We need one part that joins the compressed-air parts in the back column of a wearable suit: reservoir line, pressure switch, relief valve and two solenoid valves. All five share one pressure, 0.5 MPa, at most 0.6. Each has an M5 stud 4 mm long.

The part also ties a sheet bracket's tail to the column. Datum: the plane under that tail, its midline, and height 0 at the bend. Four M4 screws come through the tail at 10 mm either side, 9 and 31 mm down. One M4 screw comes through each column flange, 8 mm ahead of the plane and 33 mm down. The flanges' inner faces are 53 mm apart.

Room: 22 mm forward, where cables pass, and from height 0 to 41 mm down. The valves (12 x 14 mm) stand on top, with a cable plug between them. Below hang the switch (16 mm diameter), relief valve (10) and tube fitting (8). We build 30 a year, for dry indoor use.

Five parts at one pressure need only one gallery, so this is a drilled block. At 30 a year it is milled from 6061-T6, which also gives sound threads for the bracket.

The block is 53 mm wide, to meet both flanges, 20.5 deep and 36 high. A 4.2 mm gallery runs in from one side, 15 mm ahead of the tail plane, and stops short of the far side, so a single M5 plug closes it. Ways of 2.5 mm drop to it from two M5 ports on top and rise from three below.

Ports stand 17.5 mm apart. Between the 16 mm switch and the 10 mm relief valve that leaves 4.5 mm. The two valves sit over the outer ports, which keeps the middle free for the plug.

The M4 threads are 7 mm deep. The side threads pass the lower M5 ports with nearly 3 mm of metal between them, and the ports keep 3 mm to the front face.

CAD program (build123d, mm):

```python
"""Manifold."""

from functools import cache
from build123d import *

PITCH = {2: 0.4, 2.5: 0.45, 3: 0.5, 4: 0.7, 5: 0.8, 6: 1}
COLUMN_W = 60
COVER_T = 1
FRAME_T = 2.5
INSIDE_Y = COLUMN_W / 2 - COVER_T - FRAME_T
BRACKET_T = 2.5
TAIL_SCREW_Y, TAIL_SCREW_Z = 10, (-9, -31)
MANIFOLD_X = -20.5
MANIFOLD_Z = (-38, -2)
GALLERY_X = -15
GALLERY_Z = -20
PORT_Y = 17.5
SIDE_SCREW = (-8, -33)
X, Y, Z = Vector(1, 0, 0), Vector(0, 1, 0), Vector(0, 0, 1)
SIDES = (-1, 1)
DOWN = (Align.CENTER, Align.CENTER, Align.MAX)


def spot(x, y, z, out=Z):
    """The mouth of a hole, and the place of its screw: +z points out of the work."""
    return Plane((x, y, z), z_dir=out).location


def deeper(spots, by):
    return [s * Pos(0, 0, -by) for s in spots]


def drilled(spots, d, depth, lead=0.0):
    with Locations(*spots):
        Cylinder(d / 2, depth, align=DOWN, mode=Mode.SUBTRACT)
        if lead:
            Cone(d / 2, d / 2 + lead, lead, align=DOWN, mode=Mode.SUBTRACT)


def tapped(spots, size, depth):
    """A blind thread, and the tap drill's hole beyond it."""
    drilled(spots, size, depth)
    drilled(spots, size - PITCH[size], depth + 2.5 * PITCH[size])


def slab(xs, ys, zs, mode=Mode.ADD):
    with Locations((sum(xs) / 2, sum(ys) / 2, sum(zs) / 2)):
        Box(abs(xs[1] - xs[0]), abs(ys[1] - ys[0]), abs(zs[1] - zs[0]), mode=mode)


def both(half):
    return (-half, half)


SIDE_SPOTS = [spot(SIDE_SCREW[0], s * (INSIDE_Y + FRAME_T), SIDE_SCREW[1], s * Y) for s in SIDES]
TAIL_SPOTS = [spot(BRACKET_T, s * TAIL_SCREW_Y, z, X) for s in SIDES for z in TAIL_SCREW_Z]
VALVE_SPOTS = [Pos(GALLERY_X, s * PORT_Y, MANIFOLD_Z[1]) * Rot(0, 0, 90 + 90 * s) for s in SIDES]  # outlets outward, clear of the supply plug
PORT_SPOTS = [spot(GALLERY_X, k * PORT_Y, MANIFOLD_Z[0], -Z) for k in (-1, 0, 1)]
PLUG_SPOT = spot(GALLERY_X, INSIDE_Y, GALLERY_Z, Y)


@cache
def make_manifold():
    """One gallery joins reservoir, pressure switch, relief valve and both valves"""
    with BuildPart() as p:
        slab((MANIFOLD_X, 0), both(INSIDE_Y), MANIFOLD_Z)
        tapped(deeper(SIDE_SPOTS, FRAME_T) + deeper(TAIL_SPOTS, BRACKET_T), 4, 7)
        tapped(VALVE_SPOTS + PORT_SPOTS, 5, 5.5)
        tapped([PLUG_SPOT], 5, 7)
        drilled([PLUG_SPOT], 4.2, INSIDE_Y + PORT_Y + 2)
        drilled(VALVE_SPOTS, 2.5, MANIFOLD_Z[1] - GALLERY_Z)
        drilled(PORT_SPOTS, 2.5, GALLERY_Z - MANIFOLD_Z[0])
    return p.part


result = make_manifold()
```
